A delivery robot needs an outer wall round the rear half of its lower body, from 65 to 190 mm above the floor, flush with neighbours whose plan is a rounded square: half width 246 mm at the bottom and 242 mm at the top, side arcs centred 635 mm beyond the robot's axis, corner arcs centred 85 mm out both ways. It meets the front half at mid-length with a 0.4 mm seam, takes an insert 150 mm wide and 28 mm deep with 10 mm lower corners in the middle of its rear top edge, and holds five ultrasonic sensors whose sleeves need 18 mm holes, 115 mm up and square to the wall, facing straight back and 30° and 88.7° to either side. Shoes and spilled drinks reach it, the chassis plate inside, 87 to 93 mm up, has a half width of 238 mm, and 300 are needed a year. Two steel brackets bonded inside the wall hang it from a second plate, 221 mm up, and two more rest on the chassis plate.

This is a large, shallow half ring that carries little load, so I vacuum form it in ABS. An injection mould nearly 500 mm wide would not pay at 300 a year. The wall is 3 mm, which leaves about 4 mm to the chassis.

The outline narrows by 4 mm a side over its 125 mm height. That is 1.8° of lean, enough for the shell to leave an upright form.

The edges at mid-length are trimmed 0.2 mm short, half of the seam. The insert's notch is open at the top edge, so it is a simple router cut with two rounded corners. A routed edge can stray by a few tenths, and in a notch of the insert's own size, 150 by 28 mm, some inserts would jam or stand proud. So the notch is 0.3 mm larger at each side and below, 150.6 by 28.3 mm, and its corners are 10.3 mm, which keeps the gap even. The five sensor holes point in five directions, so they are drilled after forming, in a jig, each square to the wall where it stands. The sensors then look the way they should, and the flanges of their sleeves lie flat.

The part in build123d (millimetres):

```python
"""Rear skirt."""

import functools
import math
from build123d import *

CORNER_AT = 85  # centres of the short arcs
SIDE_AT = 635  # centres of the long arcs, behind the axis
SIDE_SWEEP = math.degrees(math.atan2(CORNER_AT, SIDE_AT + CORNER_AT))
CORNER_LESS = math.hypot(SIDE_AT + CORNER_AT, CORNER_AT) - SIDE_AT  # half width less the corner's radius
SKIRT_Z, BAND_Z, TOWER_Z, RIM_Z = 65, 190, 320, 1048
SKIN = [(SKIRT_Z, 246), (BAND_Z, 242), (TOWER_Z, 221), (RIM_Z, 198)]  # height, half width
SHELL = 3  # wall of the formed shells
SEAM = 0.4  # between trimmed edges
BUMPER_HALF = 250
SIDE_HEADINGS = (181.3, 358.7)
SONAR_Z = 115
SONAR_HOLE = 18
REAR_SONARS = (SIDE_HEADINGS[0], 240, 270, 300, SIDE_HEADINGS[1])  # headings round the plan
GRIP_W = 150
GRIP_H = 28
GRIP_R = 10
GRIP_PLAY = 0.3  # round the insert, as a routed edge strays by a few tenths


def tan(degrees):
    return math.tan(math.radians(degrees))


def way(heading):
    return Vector(1, 0, 0).rotate(Axis.Z, heading)


def arc_centre(heading):
    """Centre of the plan's arc that faces this way, and its radius less the half width."""
    side = 90 * round(heading / 90)
    if abs(heading - side) < SIDE_SWEEP:
        return way(side) * -SIDE_AT, SIDE_AT
    return way(90 * (heading // 90) + 45) * CORNER_AT * math.sqrt(2), -CORNER_LESS


def on_plan(half, heading, z=0):
    centre, more = arc_centre(heading)
    return centre + way(heading) * (half + more) + Vector(0, 0, z)


def skin(z):
    """Half width of the body at this height, and the lean of its wall."""
    (z0, a0), (z1, a1) = next((pair for pair in zip(SKIN, SKIN[1:]) if z < pair[1][0]), SKIN[-2:])
    return a0 + (a1 - a0) * (z - z0) / (z1 - z0), math.degrees(math.atan2(a0 - a1, z1 - z0))


def on_skin(z, heading, depth=0):
    """A place on the skin: z points out of the wall, y up along it."""
    half, lean = skin(z)
    return Location(Plane(on_plan(half, heading, z), way(heading + 90), way(heading) + Vector(0, 0, tan(lean)))) * Pos(0, 0, -depth)


def plan(half):
    with BuildSketch() as outline:
        with BuildLine():
            for side in range(0, 360, 90):
                ThreePointArc(*(on_plan(half, side + a) for a in (-SIDE_SWEEP, 0, SIDE_SWEEP)))
                ThreePointArc(*(on_plan(half, side + a) for a in (SIDE_SWEEP, 45, 90 - SIDE_SWEEP)))
        make_face()
    return outline.sketch


def body(rows):
    """A solid through rows of (height, half width)."""
    with BuildPart() as solid:
        for z, half in rows:
            with BuildSketch(Plane.XY.offset(z)):
                add(plan(half))
        loft(ruled=True)
    return solid.part


@functools.cache
def skin_body(low, high, less=0):
    return body([(z, skin(z)[0] - less) for z in (low, *(z for z, _ in SKIN[1:-1] if low < z < high), high)])


def pierce(plane, points, d, deep):
    """Holes through a wall, from a plane on its face."""
    with Locations(plane):
        with Locations(*points):
            Cylinder(d / 2, 2 * deep, mode=Mode.SUBTRACT)


def rounded(w, h, r, at=(0, 0)):
    with BuildSketch() as shape:
        with Locations(at):
            RectangleRounded(w, h, r) if r else Rectangle(w, h)
    return shape.sketch


def beyond(y, side):
    """All that lies before (1) or behind (-1) a plane across the robot."""
    return Solid.make_box(800, 600, 1400, Plane((-400, y if side > 0 else y - 600, 0)))


def shell(low, high):
    with BuildPart() as wall:
        add(skin_body(low, high))
        add(skin_body(low, high, SHELL), mode=Mode.SUBTRACT)
    return wall.part


with BuildPart() as skirt:
    add(shell(SKIRT_Z, BAND_Z))
    add(beyond(-SEAM / 2, 1), mode=Mode.SUBTRACT)
    with BuildSketch(Plane.XZ):  # notch for the rear insert
        add(rounded(GRIP_W + 2 * GRIP_PLAY, 2 * (GRIP_H + GRIP_PLAY), GRIP_R + GRIP_PLAY, (0, BAND_Z)))
    extrude(amount=BUMPER_HALF, mode=Mode.SUBTRACT)
    for heading in REAR_SONARS:
        pierce(on_skin(SONAR_Z, heading), [(0, 0)], SONAR_HOLE, 2 * SHELL)

result = skirt.part
```
